Each end of a brush roller turns on a 12 mm spindle in two sealed 6001 bearings (12 x 28 x 8 mm). Their inner rings are kept apart by a 10 mm sleeve. Please design what holds them. Datum is the outer face of a 4 mm steel plate with a hole of 36.2 mm and three M4 threads, evenly spaced on a 46 mm circle. The spindle's shoulder, against which the inner bearing sits, lies 22 mm inside that face. Around it turns a recess in the roller, 40 mm in bore, whose floor is at least 26 mm inside the face. On the driven end a belt pulls up to 160 N, its tension included, 21.5 mm outside the face. Speed is 1,200 rpm, in dust and hair. The yearly need is 4,000.

Both bearing seats must share one axis, and the part is round throughout, so I turn it from 6061 bar and drill three holes in a jig.

A body of 36 mm drops into the plate and reaches 22 mm in. It clears the turning recess by 2 mm all round and by at least 4 mm at its floor, a narrow path for hair. Outside, a flange of 56 mm, 4 mm thick, takes the M4 screws.

The bearings sit at the two ends, with centres 18 mm apart. The belt pull overhangs the outer one by 21.5 mm, so that one carries 160 x 39.5 / 18 = 350 N, little for a 6001.

The seats are bored to 27.98 mm, a light press on the outer rings. Between them a land of 24 mm bore is 9.7 mm long, 0.3 mm less than the sleeve. The sleeve alone then sets the spacing, and the bearings aren't forced against each other.

The part in build123d (millimetres):

```python
"""Bearing housing."""

import math
from build123d import *

ADD = Mode.ADD
CUT = Mode.SUBTRACT


def polar(r, degrees):
    return r * math.cos(math.radians(degrees)), r * math.sin(math.radians(degrees))


def bore(place, d, depth, above=0.0):
    """A hole that runs from a place against its z axis."""
    return Solid.make_cylinder(d / 2, depth + above, Plane(place * Pos(0, 0, -depth)))


def outline(corners):
    """A closed outline through corners (u, v) or (u, v, radius)."""
    edges, ends = [], []
    for before, here, after in zip(corners[-1:] + corners[:-1], corners, corners[1:] + corners[:1]):
        corner = Vector(*here[:2])
        if len(here) > 2 and here[2]:
            back, on = ((Vector(*p[:2]) - corner).normalized() for p in (before, after))
            half = math.radians(back.get_angle(on)) / 2
            start, end = (corner + way * (here[2] / math.tan(half)) for way in (back, on))
            edges.append(Edge.make_three_point_arc(start, corner + (back + on).normalized() * (here[2] / math.sin(half) - here[2]), end))
            ends.append((start, end))
        else:
            ends.append((corner, corner))
    edges += [Edge.make_line(a[1], b[0]) for a, b in zip(ends, ends[1:] + ends[:1]) if (a[1] - b[0]).length > 1e-6]
    face = Face(Wire.combine(edges)[0])
    return face if face.normal_at().Z > 0 else -face


CLEAR = {3: 3.4, 4: 4.5, 5: 5.5, 6: 6.6, 8: 9}


def drill(places, d, depth=10):
    """Holes for screws in the piece in hand; at the screw's own size they are tapped."""
    add([bore(place, d, depth, 0.5) for place in places], mode=CUT)


def turned(profile, mode=ADD):
    """Adds a body of revolution about z, from corners (r, z), to the piece in hand."""
    revolve(Plane.XZ * outline(profile), Axis.Z, mode=mode)


HOUSING_D, HOUSING_L, HOUSING_LIP, BEARING = 36, 26, 4, (12, 28, 8)  # two ball bearings 6001 at each end of the roller
HOUSING_HOLES = [Pos(*polar(23, 120 * k), HOUSING_LIP) for k in range(3)]
SEAT_R, SEAT_PLAY = (BEARING[1] - 0.02) / 2, 0.3  # N7; a sleeve spaces the inner rings, and the outer bearing stays clear of its shoulder
HOUSING_PROFILE = [(BEARING[1] / 2 + 0.4, HOUSING_LIP), (27.5, HOUSING_LIP), (28, HOUSING_LIP - 0.5), (28, 0), (HOUSING_D / 2, 0), (HOUSING_D / 2, HOUSING_LIP - HOUSING_L + 0.5), (HOUSING_D / 2 - 0.5, HOUSING_LIP - HOUSING_L),
                   (BEARING[1] / 2 + 0.4, HOUSING_LIP - HOUSING_L), (SEAT_R, HOUSING_LIP - HOUSING_L + 0.4), (SEAT_R, HOUSING_LIP - HOUSING_L + BEARING[2]), (12, HOUSING_LIP - HOUSING_L + BEARING[2]),
                   (12, HOUSING_LIP - BEARING[2] - SEAT_PLAY), (SEAT_R, HOUSING_LIP - BEARING[2] - SEAT_PLAY), (SEAT_R, HOUSING_LIP - 0.4)]

with BuildPart() as housing:
    turned(HOUSING_PROFILE)
    drill(HOUSING_HOLES, CLEAR[4], HOUSING_LIP)

result = housing.part
```
